- Fixed ring for both planetary stages of a screwdriver; it also has to measure the output stage's torque.
- Datum: the closed front ends of three slots in the housing, 8 mm wide, at 105, 225 and 345 degrees. Rearward is plus.
- Housing bore 35, with a 2 mm wall; a 39 mm sleeve covers the slots.
- Output planets run from -34.4 to -19.6, first-stage planets from -4.4 to +2.9. Three per stage, 21 teeth, module 0.5, centres on a 9.75 radius; suns have 18 teeth.
- Planet carriers are 27.5 across.
- Fixed neighbours stand at -35.5 and +4.5.
- At 35 N m on the spindle, the output planets put 26.9 N m on the ring and the first stage 6.2 N m.
- Two shear gauges, 8 x 5 mm, face each other at 45 and 225 degrees; a flat lead leaves rearward at 45 degrees.
- Grease inside. We build 300 a year.

Only the output stage's torque should pass the gauges, so its teeth sit at the front and hang on a thin, pierced zone. The rear end is held.

- Three lugs, 38.8 across, fill the housing's slots. A ground seat, 34.95 across, centres the ring. The front is 34.7 across, so it twists clear of the bore.
- Between the stages the wall is 1 mm. Six 10 mm windows leave webs about 6.8 mm wide. 26.9 N m / 6 / 16.2 mm is 277 N a web, or 41 MPa: enough strain to read, and far below the hardened steel's strength.
- Two webs lie at 45 and 225 degrees for the gauges. A shallow groove takes the lead over the seat.
- The 60 teeth are broached through both ends in one pass, so both stages line up.

The blank is turned from 42CrMo4, quenched in oil and tempered to 30 to 34 HRC, about 1000 MPa, before broaching: straight from the quench it would be brittle and too hard for the broach. Lug roots have 1 mm radii.

The part in build123d (millimetres):

```python
"""Ring gear. Its front face is z = 0 and +z points rearward, so the brief's datum lies at z = 35. In the constants ending in _Z that datum is 501."""

from dataclasses import dataclass
from math import acos, cos, degrees, pi, radians, sin, tan
from build123d import *

Z = Vector(0, 0, 1)
SIDES = (-1, 1)
SLIP = 0.05  # comes off a shaft that slides into its bore
LEAD_IN = 0.3  # chamfer at the mouth of a reamed or tapped hole
PITCH = {2: 0.4, 2.5: 0.45, 3: 0.5, 4: 0.7, 5: 0.8, 6: 1, 8: 1.25}


def C(size):
    return "chamfer", size


def R(size):
    return "radius", size


class Turned:
    """A turned shape: (diameter, station, edge) along its outside and its bore, front to rear. Its origin is its front face."""

    def __init__(self, outside, bore=()):
        self.z, self.length = outside[0][1], outside[-1][1] - outside[0][1]
        self.outside = [(d, z - self.z, *edge) for d, z, *edge in outside]
        self.bore = [(d, z - self.z, *edge) for d, z, *edge in bore] or [(0, 0), (0, self.length)]


@dataclass
class Holes:
    """Like holes. at: (mouth, way in) of each; kind: drill, flat, ream or tap; depth: of the full diameter or thread."""

    name: str
    kind: str
    d: float
    at: list
    depth: float
    through: bool = False
    counterbore: tuple = None
    countersink: float = None
    pitch: float = None
    point: float = 140

    def __post_init__(self):
        self.at = [(Vector(p), Vector(way).normalized()) for p, way in self.at]
        if self.kind == "tap":
            self.pitch = self.pitch or PITCH[self.d]
        self.drill_d = {"tap": round((self.d - (self.pitch or 0)) * 20) / 20, "ream": round(self.d - 0.2, 1)}.get(self.kind, self.d)
        self.drill_depth = self.depth + (0 if self.through else {"tap": 2 * (self.pitch or 0), "ream": 0.6}.get(self.kind, 0))
        lead_in = self.d + 2 * LEAD_IN if self.kind in ("ream", "tap") and not self.counterbore else 0
        self.mouth = lead_in if self.countersink is None else self.countersink


def polar(radius, angle, z=0):
    return Vector(radius * cos(radians(angle)), radius * sin(radians(angle)), z)


def radial(radius, angles, *heights):
    return [(polar(radius, a, z), polar(-1, a)) for a in angles for z in heights]


def point_of(d, angle=140):
    """Length of a drill's point."""
    return d / 2 / tan(radians(angle / 2))


DRIVER_D = 44
MODULE = 0.5
RING = 60
BACKLASH = 0.05
GEAR_BORE = 35
RING_Z = 466
SHIELD_Z = 505.5
END_PLAY = 0.1
RING_LUG_Z, RING_LUG_W, RING_LUG_D, RING_LUG_ANGLES, RING_RELIEF_D, RING_ROOT_R = 501, 8, 38.8, (105, 225, 345), 33.8, 1
RING_FREE_D, WEB_D, WEB_BORE, WEB_Z, WEB_RAMP, WEB_HOLE_D = 34.7, 33.4, 31.4, (482.5, 495.5), 0.8, 10
GAUGE_Z = sum(WEB_Z) / 2
LEAD_ANGLE = 45
LEAD_SLOT_W = 5
RING_SLOT_R = 16.95


def half_section(shape):
    corners = shape.outside + shape.bore[::-1]
    with BuildSketch(Plane.XZ) as section:
        Polygon(*[(d / 2, z) for d, z, *_ in corners][::-1 if shape.outside[0][0] < shape.bore[0][0] else 1], align=None)
        for d, z, *edge in corners:
            for kind, size in edge:
                (chamfer if kind == "chamfer" else fillet)(section.vertices().sort_by_distance((d / 2, z, 0))[0], size)
    return section.sketch


def drill(*groups):
    """Cuts each group of holes into the part being built."""
    for h in groups:
        wall = [(h.d, -0.5)]
        if h.mouth:
            wall = [(h.mouth, -0.5), (h.mouth, 0), (h.d, (h.mouth - h.d) / 2)]
        if h.counterbore:
            wall = [(h.counterbore[0], -0.5), h.counterbore, (h.d, h.counterbore[1])]
        wall.append((h.d, h.depth + 0.5 * h.through))
        if h.drill_depth > h.depth:
            wall += [(h.drill_d, h.depth), (h.drill_d, h.drill_depth)]
        tip = wall[-1][1] + (0 if h.through or h.kind == "flat" else point_of(h.drill_d, h.point))
        with BuildPart(mode=Mode.PRIVATE) as cutter:
            with BuildSketch(Plane.XZ):
                Polygon((0, -0.5), *[(d / 2, z) for d, z in wall], (0, tip), align=None)
            revolve(axis=Axis.Z)
        with Locations(*[Plane(p, z_dir=way).location for p, way in h.at]):
            add(cutter.part, mode=Mode.SUBTRACT)


def flank(teeth, inner, outer, thickness):
    """Points (radius, half angle) up the involute flank of a 20 degree tooth."""
    pitch, involute = MODULE * teeth / 2, lambda a: tan(a) - a
    base = pitch * cos(radians(20))
    start = max(base, inner)
    half = lambda r: degrees(thickness / 2 / pitch + involute(radians(20)) - involute(acos(min(base / r, 1))))
    return [(r, half(r)) for r in (start + (outer - start) * k for k in (0, 0.4, 1))]


def gear_outline(teeth, internal=False):
    """A spur gear with a tooth on +x, or the room inside a ring gear."""
    pitch = MODULE * teeth / 2
    inner, outer = (pitch - 0.85 * MODULE, pitch + 1.25 * MODULE) if internal else (pitch - 1.25 * MODULE, pitch + MODULE)
    side = flank(teeth, inner, outer, pi * MODULE / 2 + (BACKLASH if internal else -BACKLASH))
    with BuildSketch() as gear:
        with BuildLine():
            for k in range(teeth):
                a = 360 * k / teeth
                for s in SIDES:
                    ThreePointArc(*[polar(r, a + s * half) for r, half in side])
                    if side[0][0] > inner:
                        Line(polar(inner, a + s * side[0][1]), polar(side[0][0], a + s * side[0][1]))
                Line(polar(outer, a - side[-1][1]), polar(outer, a + side[-1][1]))
                Line(polar(inner, a + side[0][1]), polar(inner, a + 360 / teeth - side[0][1]))
        make_face()
    return gear.sketch


def cut_slot(angle, width, floor, start, end):
    """A slot along a ring's rim."""
    with Locations((0, 0, start)), PolarLocations(floor, 1, start_angle=angle):
        Box(DRIVER_D / 2, width, end - start, align=(Align.MIN, Align.CENTER, Align.MIN), mode=Mode.SUBTRACT)


RING_PILOT_D, RING_END_Z = MODULE * (RING - 2), SHIELD_Z - END_PLAY
RING_GEAR = Turned(
    [(RING_FREE_D, RING_Z, C(0.3)), (RING_FREE_D, WEB_Z[0]), (WEB_D, WEB_Z[0] + WEB_RAMP, R(1)), (WEB_D, WEB_Z[1] - WEB_RAMP, R(1)), (GEAR_BORE - SLIP, WEB_Z[1]), (GEAR_BORE - SLIP, RING_LUG_Z),
     (RING_LUG_D, RING_LUG_Z, C(0.3)), (RING_LUG_D, RING_END_Z, C(0.3))],
    [(RING_PILOT_D, RING_Z, C(0.5)), (RING_PILOT_D, WEB_Z[0]), (WEB_BORE, WEB_Z[0]), (WEB_BORE, WEB_Z[1]), (RING_PILOT_D, WEB_Z[1]), (RING_PILOT_D, RING_END_Z, C(0.5))])
RING_GEAR_HOLES = [Holes("windows", "drill", WEB_HOLE_D, radial(WEB_D / 2, range(LEAD_ANGLE - 30, 360, 60), GAUGE_Z - RING_Z), 2, True)]


def lugged_rim():
    with BuildSketch() as rim:
        Circle(RING_RELIEF_D / 2)
        with PolarLocations(0, len(RING_LUG_ANGLES), start_angle=RING_LUG_ANGLES[0]):
            Rectangle(RING_LUG_D, RING_LUG_W - SLIP, align=(Align.MIN, Align.CENTER))
        fillet([v for v in rim.vertices() if Vector(v).length < RING_LUG_D / 2], RING_ROOT_R)
    return rim.sketch


with BuildPart() as ring:
    revolve(half_section(RING_GEAR), Axis.Z)
    with BuildSketch(Plane.XY.offset(RING_LUG_Z - RING_Z)) as between_lugs:
        Circle(DRIVER_D / 2)
        add(lugged_rim(), mode=Mode.SUBTRACT)
    extrude(between_lugs.sketch, RING_END_Z - RING_LUG_Z, dir=Z, mode=Mode.SUBTRACT)
    cut_slot(LEAD_ANGLE, LEAD_SLOT_W, RING_SLOT_R, GAUGE_Z - RING_Z, RING_GEAR.length)
    drill(*RING_GEAR_HOLES)
    extrude(gear_outline(RING, internal=True), RING_GEAR.length, dir=Z, mode=Mode.SUBTRACT)

result = ring.part
```
